Joins a model airplane's wheel strut to the block that swings it. The user fits it with a hex key. Sizes are from the mouth of the block's hole.
- Block: reamed hole, 5 mm, 19 mm deep. M3 set screws with flat points up to 2.3 mm wide press on the pin: one 15 mm in, and an opposed pair 5.9 mm in, square to the first.
- Strut: 5 mm socket over the 20 mm outside the block, with two opposed set screws 9.5 mm out, in line with the pair.
- The strut must not turn or pull off.
- Landing load: 78 N across the leg, 181.6 mm out, from any side.
- Grass, damp; 20,000 a year.

The hole fixes the diameter, so strength has to come from the steel. At the mouth the bending is 78 N × 181.6 mm = 14.2 N m. On a 4.98 mm pin that makes 1,170 MPa, about the yield of hardened C45, so a full landing load is its limit.

The pin is 39 mm long: 19 in the block and 20 in the strut. Each set screw gets a flat 0.5 mm deep, which stops both turning and pulling out. An all-round groove of that depth would halve the bending strength. The flats in the block are 4.4 mm long and 3 mm wide, which leaves the screws' points some room; the strut's two are 6 mm long. None lies at the mouth, where the bending is highest.

It is cropped and chamfered on a header, the flats are milled, and then it is hardened and tempered to 45 HRC, ground to 4.96 mm, and plated with 0.01 mm of nickel against rust, which brings it to the 4.98 mm that slides into the hole. Hydrogen from the plating can make steel this hard crack under load, so the pins are baked at 200 °C for 16 hours, starting within four hours of plating.

The model, in OpenSCAD:

```openscad
// Leg pin. z runs outward from its inner end, which lies 19 mm inside the mouth of the block's hole.
//
// Names in U are places in the block along the hole, from the pivot it swings on; the mouth is at BOSS_U.

$fn = 96;

BLOCK_U = [-16.4, 5.3];
BORE_LENGTH = 19;
BOSS_LENGTH = 2;
BOSS_U = BLOCK_U[0] - BOSS_LENGTH;
TOP_SCREW_U = BOSS_U + 15;
SIDE_SCREW_U = -12.5;
CHAMFER = 0.3;
PIN_D = 4.98;
PIN_LENGTH = 39;
PIN_FLAT_DEPTH = 0.5;
PIN_STRUT_FLAT = 28.5;  // middle of the two flats for the strut's screws, from the inner end
PIN_FLAT_LENGTH = 6;
// middle, length, direction
PIN_FLATS = [
    [BOSS_U + BORE_LENGTH - TOP_SCREW_U, 4.4, [1, 0]],
    [BOSS_U + BORE_LENGTH - SIDE_SCREW_U, 4.4, [0, 1]],
    [BOSS_U + BORE_LENGTH - SIDE_SCREW_U, 4.4, [0, -1]],
    [PIN_STRUT_FLAT, PIN_FLAT_LENGTH, [0, 1]],
    [PIN_STRUT_FLAT, PIN_FLAT_LENGTH, [0, -1]]
];

r = PIN_D / 2;

module chamfered_rod() {
    rotate_extrude()
        polygon([
            [0, 0],
            [r - CHAMFER, 0],
            [r, CHAMFER],
            [r, PIN_LENGTH - CHAMFER],
            [r - CHAMFER, PIN_LENGTH],
            [0, PIN_LENGTH]
        ]);
}

module pin() {
    difference() {
        chamfered_rod();
        for (flat = PIN_FLATS)
            translate([flat[2][0] * (2 * r - PIN_FLAT_DEPTH),
                       flat[2][1] * (2 * r - PIN_FLAT_DEPTH),
                       flat[0]])
                cube([PIN_D, PIN_D, flat[1]], center = true);
    }
}

pin();
```
